- The lowest plate of a small racing quadcopter: it closes the clamp on four arm roots and carries the camera cage at the nose.
- Positions in mm from the centreline, y forward.
- Arms, 5 mm thick, lie on it. M3 screws come up through it at (±12.4, 28.7), (±7, 12), (±7, -9) and (±14.5, -31.9).
- Two metal cage plates stand on it between x = ±11 and ±14.8, from y = 35.3 to 73, with an M3 screw each at (±12.4, 69), where a boss widens them inward to ±10. These two screws also hold a soft nose guard under the plate, 2 mm thick there.
- A hex key must reach board screws above it at (±15.25, 16.25) and (±15.25, -14.25).
- A soft cradle snaps in at (0, 39.6) by two legs, 8 wide and 4 across the pair, with barbs made for a 2.5 mm plate.
- Screw heads below must clear the ground, 7 mm under the arms.
- Arm ends lift with 16 N each; the nose meets grass and gravel.
- Yearly need: 5,000.

This plate only has to clamp and to carry the nose, so it stops at y = -37, just behind the last arm screws. I rout it from 2.5 mm phenolic laminate. That matches the cradle's barbs and leaves 4.5 mm below for the nose guard and the screw heads, which take less than 4 mm together.

It is 44 mm wide where the arms leave it, to support them close to their load, and about 30 mm wide under the cage, just enough to back the side plates. All M3 holes are 3.2 mm and plain, since the threads are in the pieces above. Four more of the same size let the key through to the board screws.

The cradle's window is 9.3 x 4 mm: the legs fit it across, and the extra length leaves room for the cutter's corner radius. Slots of 3.6 x 1.3 mm take ties. The nose has two long openings and four 2.4 mm holes. Phenolic is brittle in a hard nose-first crash, and that is this plate's weak point.

The model, in FreeCAD:

```python
"""Bottom plate."""

import math
import FreeCAD as App
import Part
from FreeCAD import Vector

PLATE = 2.5
M3_CLEAR = 3.2
FRONT_POST = (12.4, 28.7)
MIDDLE_POST = (14.5, -31.9)
FRONT_ROOT_SCREW, REAR_ROOT_SCREW = (7, 12), (7, -9)
CAGE_X = FRONT_POST[0]
NOSE_SCREW = (CAGE_X, 69)
STACK_Y, STACK_PITCH = 1, 30.5  # the 30.5 mm flight-stack pattern
STACK_SCREWS = [(STACK_PITCH / 2, STACK_Y + way * STACK_PITCH / 2) for way in (1, -1)]
VENT_R = 0.65  # the cutter's radius, left in the corners of the cradle's window
BOTTOM_OUTLINE = [(11.5, 76, 3), (15.8, 71.8, 3), (15.8, 66.5, 3), (14.8, 64.5, 2), (14.8, 44.5, 2), (17.7, 41.5, 3), (17.7, 31, 5), (22, 20, 8),
                  (22, -18, 8), (19, -37, 4), (9, -37, 3), (6, -32, 3)]  # in the nose guard and behind the arms' front edge
CENTRE_VENT = [(5, -19.5, 1.5), (5, -28, 1.5)]  # through this plate and the one over the arms
NOSE_VENT = [(2.5, 63, 1), (6, 61, 1), (6, 48, 1), (2.5, 44.5, 1)]
NOSE_HOLES, NOSE_HOLE_D = [(8.5, 59), (8.2, 44.5)], 2.4
TIE_SLOT, TIE_SLOT_AT, CROSS_SLOT_AT = (3.6, 1.3), (15.7, 40), (9.2, 52.2)
BUZZER_AT = (39.6, 12.8)
CRADLE_WIDE = 8
CRADLE_TAB = 4


def prism(edges):
    """The closed outline, as thick as the plate."""
    return Part.Face(Part.Wire(edges)).extrude(Vector(0, 0, PLATE))


def rounded(corners):
    """A prism on a polygon whose corners (x, y, radius) are rounded."""
    corners = [(Vector(x, y, 0), r) for x, y, r in corners]
    turns = []
    for (last, _), (at, r), (following, _) in zip(corners[-1:] + corners, corners, corners[1:] + corners[:1]):
        come, go = (at - last).normalize(), (following - at).normalize()
        half = come.getAngle(go) / 2
        back = r * math.tan(half)
        middle = at + (go - come).normalize() * (r / math.cos(half) - r)
        turns.append((at - come * back, middle, at + go * back, go))
    edges = []
    for (start, middle, end, go), (onward, _, _, _) in zip(turns, turns[1:] + turns[:1]):
        assert (onward - end).dot(go) > 0, f"no room for the radius at {end}"
        edges.append(Part.Arc(start, middle, end).toShape())
        edges.append(Part.LineSegment(end, onward).toShape())
    return prism(edges)


def slot(length, width, at, rotation=0):
    """A round-ended slot, along x before it is rotated."""
    r, end = width / 2, (length - width) / 2
    shape = prism([
        Part.LineSegment(Vector(-end, -r, 0), Vector(end, -r, 0)).toShape(),
        Part.Arc(Vector(end, -r, 0), Vector(end + r, 0, 0), Vector(end, r, 0)).toShape(),
        Part.LineSegment(Vector(end, r, 0), Vector(-end, r, 0)).toShape(),
        Part.Arc(Vector(-end, r, 0), Vector(-end - r, 0, 0), Vector(-end, -r, 0)).toShape(),
    ])
    shape.rotate(Vector(0, 0, 0), Vector(0, 0, 1), rotation)
    shape.translate(Vector(*at, 0))
    return shape


def hole(diameter, at):
    return Part.makeCylinder(diameter / 2, PLATE, Vector(*at, 0))


def whole(half):
    """The corners of the right half, and their mirror images."""
    return half + [(-x, *rest) for x, *rest in reversed(half) if x]


def pairs(points):
    return [(side * x, y) for x, y in points for side in (-1, 1)]


def both_sides(corners):
    return [rounded([(side * x, *rest) for x, *rest in corners]) for side in (-1, 1)]


plate = rounded(whole(BOTTOM_OUTLINE))

cuts = [rounded(whole(CENTRE_VENT)), *both_sides(NOSE_VENT)]
window_x = CRADLE_WIDE / 2 + VENT_R
cuts.append(rounded(whole([(window_x, BUZZER_AT[0] + CRADLE_TAB / 2, VENT_R),
                           (window_x, BUZZER_AT[0] - CRADLE_TAB / 2, VENT_R)])))
cuts += [slot(*TIE_SLOT, at, rotation=90) for at in pairs([TIE_SLOT_AT])]
cuts += [slot(*TIE_SLOT, at) for at in pairs([CROSS_SLOT_AT])]

cuts += [hole(M3_CLEAR, at) for at in pairs([FRONT_POST, MIDDLE_POST, FRONT_ROOT_SCREW, REAR_ROOT_SCREW, NOSE_SCREW])]
cuts += [hole(M3_CLEAR, at) for at in pairs(STACK_SCREWS)]  # for the stack screws' key
cuts += [hole(NOSE_HOLE_D, at) for at in pairs(NOSE_HOLES)]

result = plate.cut(cuts)
Part.show(result)
```
